Under the front of a small drone's hub, a fairing is wanted that leads air and rain past the blunt front of the battery and covers two pin bosses; it carries no load but flies in rain, and 600 are needed a year. Take the datum on the hub's flat underside, on the centre line between the two arm hinges: the underside is 34 mm wide and ends 16.2 ahead, and the battery's front, 46 wide with corners rounded to a radius of 6.6, stands 22.5 behind, reaches 27 down and must come away freely downward. Hinge lugs of 12 mm diameter at 16 to each side, and bosses of 6 mm at 6.3 to each side and 7.3 ahead, all stand 1.8 below the underside.

This is a light, hollow shape with no load, so it is an open shell with walls of 1 mm at the rim, which thicken downward to 1.2 at the sides and 1.7 at the nose, moulded in PC-ABS and bonded by its rim to the hub.

The rim follows the hub's edge at 34 mm wide and stops 1 mm short of the battery, which can then drop away without rubbing. The shell is 15 mm deep and narrows to 25 mm at its floor, so it covers only the upper middle of the battery's 27 mm front; the lower 12 mm and the rounded sides still meet air and rain. Its nose slopes back 15 mm over that depth, about 45°, to turn the air down gently. The sides lean in by 4.5 mm and the rear by 2, so the part leaves a plain two-part mould with ample draft.

The pin bosses disappear inside the hollow. The hinge lugs cross the rim, so each side has a round notch of 12.2 mm diameter, 1.9 deep. A 2 mm hole in the floor drains what gets in.

As drawn, the shell misses the first need, since much of the battery's blunt front stays in the air and rain. Its floor must go down to 27 mm, level with the battery's underside, with the nose still at 45° and the corners as at the rim. Its sides must lean in by only 1°, or 0.5 mm each, so that it is still 33 mm wide there. It then hides the whole flat of the battery's front, 46 − 2 × 6.6 = 33 mm, and the rounded corners beside that lead the air past themselves.

CAD program (CadQuery, mm):

```python
"""Keel. The brief's datum lies at (0, -80, 34); the nose points to -y, and z is up."""

import cadquery as cq

WALL = 1
HUB_Z = 34
HUB_MID = 6
HUB_REACH = 102.5
HUB_HALF = 17.3
HINGE_X, HINGE_REACH = 16, 86
WASHER_T = 0.5
LUG_T = 3
KEEL_Z = 19
KEEL_REAR = -58.5
BARREL_R = 6
FRONT = dict(end=-1, base=35.7)


def drum(d, z0, z1, places=((0, 0),)):
    return cq.Workplane("XY", origin=(0, 0, z0)).pushPoints(places).circle(d / 2).extrude(z1 - z0)


def slab(half, y0, y1, radius, z=0):
    corners = [(half, y0), (half, y1), (-half, y1), (-half, y0), (half, y0)]
    return cq.Sketch().polygon(corners).vertices().fillet(radius).reset().moved(cq.Location((0, 0, z)))


def hinge_y(arm):
    return HUB_MID + arm["end"] * HINGE_REACH


def lug_z(arm):
    """Underside of the lower lug."""
    return arm["base"] - WASHER_T - LUG_T


def keel_body(inset):
    front, half = HUB_MID - HUB_REACH + 0.3 + 1.4 * inset, HUB_HALF - 0.3 - inset
    return (
        cq.Workplane("XY")
        .placeSketch(
            slab(half, front, KEEL_REAR - inset, 3.5 - inset / 2, HUB_Z),
            slab(half - 4.5, front + 15, KEEL_REAR - 2 - inset, 7 - inset, KEEL_Z + inset),
        )
        .loft(ruled=True)
        .faces("<Z")
        .edges()
        .fillet(3 - inset)
    )


def keel_notches():
    places = [(side * HINGE_X, hinge_y(FRONT)) for side in (-1, 1)]
    return drum(2 * BARREL_R + 0.2, lug_z(FRONT) - 0.1, HUB_Z, places)


keel = (
    keel_body(0)
    .cut(keel_body(WALL))
    .cut(keel_notches())
    .cut(drum(2, KEEL_Z, KEEL_Z + 3, [(0, KEEL_REAR - 10)]))  # drain
)

result = keel
```
